Design the first link of a robot's three-link finger, 24 a year. Datum: the knuckle pin at the palm; x along the link, y toward the finger's back, z across.

- Palm: a fork with a 5.8 mm gap, on a 2 mm pin.
- Next link: a tongue 5.2 mm thick and 19 mm across, on a 2 mm pin at x = 39.
- Two 0.8 mm cords arrive at z = −0.7 and pull 9 mm from the palm's pin, one on the back, one inside. Each can pull 100 N. One must be adjustable for tension from outside.
- A steel rod, 4.4 × 1 mm with its underside at z = 1.5, crosses the link from a palm pin at (4.4, 4.8) to a pin in the next link at (39.8, −6.5).
- A second rod starts on a 2 mm pin in this link at (44.8, 2.95).

From rest, with the next link bent 20° inward, each knuckle moves 10° back and 60° inward. The hand holds leaflets, indoors.

The crossing rod and both cords must pass inside the link, and printing gives those slots without splitting it. It is sintered in PA12, 20 mm wide and 11 mm thick, and its pin holes are reamed.

At the palm it has a 5.2 mm tongue, with 0.3 mm of play a side. The pin turns there in a 2.1 mm hole. At the front, two 2.6 mm cheeks hold the next pin in 2.02 mm seats, where it is glued.

A groove round the tongue has its floor at 8.6 mm radius, so the cord pulls at 9 mm: 0.9 N·m at 100 N. The back cord is knotted in a 4 mm pocket. The inside cord is drawn tight and clamped under a small screw, reached from the side.

The rod's slot follows its whole sweep with 0.6 mm of room at each edge. A small notch marks the inner edge.

CAD program (FreeCAD, mm):

```python
"""Finger base. The stretching tendon is knotted in its pocket; the curling one is pulled to 10 N and clamped under a screw, from outside"""

import math
import FreeCAD as App
import Part
from FreeCAD import Vector

PILOT = {2.2: 1.7, 2.9: 2.3, 3.5: 2.8}  # holes for thread-forming screws
LINK, LINK_W, LINK_T, TONGUE_R, TONGUE_T, LINK_PLAY, LINK_NECK = 39, 20, 11, 9.6, 5.2, 0.3, (-6.5, 8.5)
GRIP_NOTCH = (22, 5, 2)  # in each link's inner edge: place, width, depth
PIN_D = 2
PIN_SEAT = 2.02
PIN_FREE = 2.1
ROD, ROD_Z, ROD_CRANK, ROD_ANGLES = (4.4, 1), 1.5, 6.5, (47, -83)  # width, thickness; its underside; its pins about their knuckles, as posed
FINGER_POSE = (0, 20, 30)
CURL_RANGE = (-10, 60)
TENDON_D = 0.8
TENDON_ARM, TENDON_Z, TENDON_WAY = 9, -0.7, 1.8  # both tendons wrap the first link's tongue, so one gives what the other takes
TENDON_ENDS = (16, 4.5)


def sin(degrees):
    return math.sin(math.radians(degrees))


def cos(degrees):
    return math.cos(math.radians(degrees))


def rod(place, d, low, high, way=Vector(0, 0, 1)):
    """A round boss at a place, from low to high along way."""
    return Part.makeCylinder(d / 2, high - low, place + way * low, way)


def drill(place, d, depth, above=0, way=Vector(0, 0, 1)):
    return rod(place, d, -depth, above, way)


def block(xs, ys, zs):
    return Part.makeBox(abs(xs[1] - xs[0]), abs(ys[1] - ys[0]), abs(zs[1] - zs[0]), Vector(min(xs), min(ys), min(zs)))


def outline(points):
    corners = [Vector(*point) for point in points]
    return Part.Face(Part.makePolygon(corners + corners[:1]))


def slab(face, low, high):
    """Extrudes a face that lies on XY."""
    return face.translated(Vector(0, 0, low)).extrude(Vector(0, 0, high - low))


def crank(end, curl=0):
    """A rod's rear (0) or front (1) pin, in the frame of the link that it runs through."""
    turn = ROD_ANGLES[end] + (1 - 2 * end) * curl
    return Vector(end * LINK + ROD_CRANK * cos(turn), ROD_CRANK * sin(turn), 0)


def rear_pin(bend):
    """In the cheeks of a knuckle that is posed at this bend."""
    return App.Rotation(Vector(0, 0, 1), -bend).multVec(crank(0))


ORIGIN, KNUCKLE = Vector(0, 0, 0), Vector(LINK, 0, 0)
TENDON_SCREW = Vector(TENDON_ENDS[0], -TENDON_ENDS[1] - 1, TENDON_Z + TENDON_WAY / 2)


def knuckle_gap(place, way):
    """Room round a pin for the next link: a disc, with a notch for curling and a smaller one for stretching."""
    disc = rod(place, LINK_W + 2 * LINK_PLAY, -LINK_T, LINK_T)
    notches = outline([(0, 0), (way * 30 * cos(43), -30 * sin(43)), (-way * 30, -30), (-way * 30, 30), (way * 30 * cos(60), 30 * sin(60))])
    return [disc, slab(notches, -LINK_T, LINK_T).translated(place)]


def rod_way(*points):
    """Room for a rod whose centre line sweeps these corners."""
    return slab(outline(points).makeOffset2D(ROD[0] / 2 + 0.6), ROD_Z - LINK_PLAY, TONGUE_T / 2 + LINK_PLAY)


def link_root(body):
    """A link from its side view, with its tongue and pin hole."""
    along, wide, deep = GRIP_NOTCH
    notch = outline([(along - wide / 2, -LINK_W / 2), (along + wide / 2, -LINK_W / 2), (along, deep - LINK_W / 2)])
    for tool in knuckle_gap(ORIGIN, 1) + [slab(notch, -LINK_T, LINK_T)]:
        body = body.cut(tool)
    body = body.fuse(rod(ORIGIN, 2 * TONGUE_R, -TONGUE_T / 2, TONGUE_T / 2))
    body = body.fuse(block((0, LINK_W / 2 + 2), LINK_NECK, (-TONGUE_T / 2, TONGUE_T / 2))).removeSplitter()
    return body.cut(drill(ORIGIN, PIN_FREE, LINK_T, LINK_T))


def cheeks(thick):
    parts = []
    for s in (-1, 1):
        low, high = sorted((s * (TONGUE_T / 2 + LINK_PLAY), s * thick / 2))
        parts.append(rod(KNUCKLE, LINK_W, low, high))
        parts.append(block((LINK - LINK_W / 2 - 2, LINK), LINK_NECK, (low, high)))
    return parts


PIN_WAY, CHEEK_PIN = crank(1), KNUCKLE + rear_pin(FINGER_POSE[1])  # the hole through which a rod's front pin goes in; the second rod's rear pin


def forked_link():
    half, (back, curled) = LINK_W / 2, CURL_RANGE
    body = block((0, LINK), (-half, half), (-LINK_T / 2, LINK_T / 2))
    for tool in knuckle_gap(KNUCKLE, -1):
        body = body.cut(tool)
    link = link_root(body)
    for cheek in cheeks(LINK_T):
        link = link.fuse(cheek)
    link = link.removeSplitter()
    for tool in (
        rod_way(crank(0, curled), crank(1, (back + curled) / 2), crank(1, back), crank(0, (back + curled) / 2)),
        block((-6, 7), (6, half), (ROD_Z - LINK_PLAY, TONGUE_T / 2 + LINK_PLAY)),
        drill(KNUCKLE, PIN_SEAT, LINK_T, LINK_T),
        drill(PIN_WAY, PIN_D + 0.4, 0, LINK_T),
    ):
        link = link.cut(tool)
    return link.removeSplitter()


(along, across), low, high = TENDON_ENDS, TENDON_Z - TENDON_WAY / 2, TENDON_Z + TENDON_WAY / 2
groove = rod(ORIGIN, 2 * (TONGUE_R + 2), low, high)
groove = groove.cut(rod(ORIGIN, 2 * TENDON_ARM - TENDON_D, low - 1, high + 1))
groove = groove.cut(block((0, LINK), (-across + TENDON_WAY / 2, across - TENDON_WAY / 2), (low - 1, high + 1)))

piece = forked_link()
piece = piece.cut(drill(CHEEK_PIN, PIN_SEAT, 0, LINK_T))
piece = piece.cut(groove)
for s in (-1, 1):
    piece = piece.cut(block((TENDON_ARM, along), (s * across - TENDON_WAY / 2, s * across + TENDON_WAY / 2), (low, high)))
piece = piece.cut(drill(Vector(along, across, high), 4, LINK_T))
piece = piece.cut(drill(TENDON_SCREW, 6, 0, LINK_T, Vector(0, 0, -1)))
piece = piece.cut(drill(TENDON_SCREW, PILOT[2.2], LINK_T, 0, Vector(0, 0, -1)))

result = piece.removeSplitter()
Part.show(result)
```
